Behind a gantry carriage's upright plate stand two damper holders, each 150 mm deep and 120 mm high, their inner faces 390 mm left and right of centre. Two equal ribs, one along the holders' top edges and one along the bottom, must brace them to the plate. From the plate's rear face, the damper axes lie 100 mm back at the holders' mid-height; their 64 mm bodies reach inward to 185 mm from centre. A runaway pushes one holder inward with 18 kN. Two upright M12 sensors with 17 mm nuts, 100 mm either side of centre and 40 mm back, pass through the upper rib, and their leads go down through the lower one. We make 24 ribs a year.

Each rib takes half of the push, 9 kN, acting 100 mm behind the plate: 0.9 kN m. I make it a flat S235 plate, 780 mm long to fit between the holders and 150 mm deep like them, so it braces their full depth.

A window of 480 x 90 mm lets the sensors and leads through. It starts 20 mm from the carriage plate, 11 mm short of the sensor nuts. It leaves 150 mm of solid plate at each end, where the force enters. There the 10 mm section has a modulus of 10 x 150²/6 = 37,500 mm³, so bending is 24 MPa and shear 6 MPa. The window's 20 mm corners avoid sharp notches.

At 10 mm thick, two ribs at the edges of a 120 mm holder leave 100 mm between them, enough for the 64 mm damper bodies. The shape is flat, so laser cutting finishes it.

The part in FreeCAD (millimetres):

```python
"""Striker rib."""

import FreeCAD as App
import Part
from FreeCAD import Vector

CAR_Y = 205
CAR_T = 20
CAR_BACK = CAR_Y + CAR_T
HOLDER = (150, 120, 4, 20)
HOLDER_X = 390
HOLDER_RIB, HOLDER_WINDOW, HOLDER_WINDOW_Y = (2 * HOLDER_X, HOLDER[0], 0, 10), (480, 90, 20), 290


def slab(w, h, r, z0, z1, point=(0, 0)):
    x, y = point
    shape = Part.makeBox(w, h, z1 - z0, Vector(x - w / 2, y - h / 2, z0))
    if r:
        upright = [e for e in shape.Edges if e.BoundBox.ZLength > (z1 - z0) / 2]
        shape = shape.makeFillet(r, upright)
    return shape


rib = slab(*HOLDER_RIB[:3], 0, HOLDER_RIB[3], (0, HOLDER_RIB[1] / 2))
window = slab(*HOLDER_WINDOW, 0, HOLDER_RIB[3], (0, HOLDER_WINDOW_Y - CAR_BACK))

result = rib.cut(window)
Part.show(result)
```
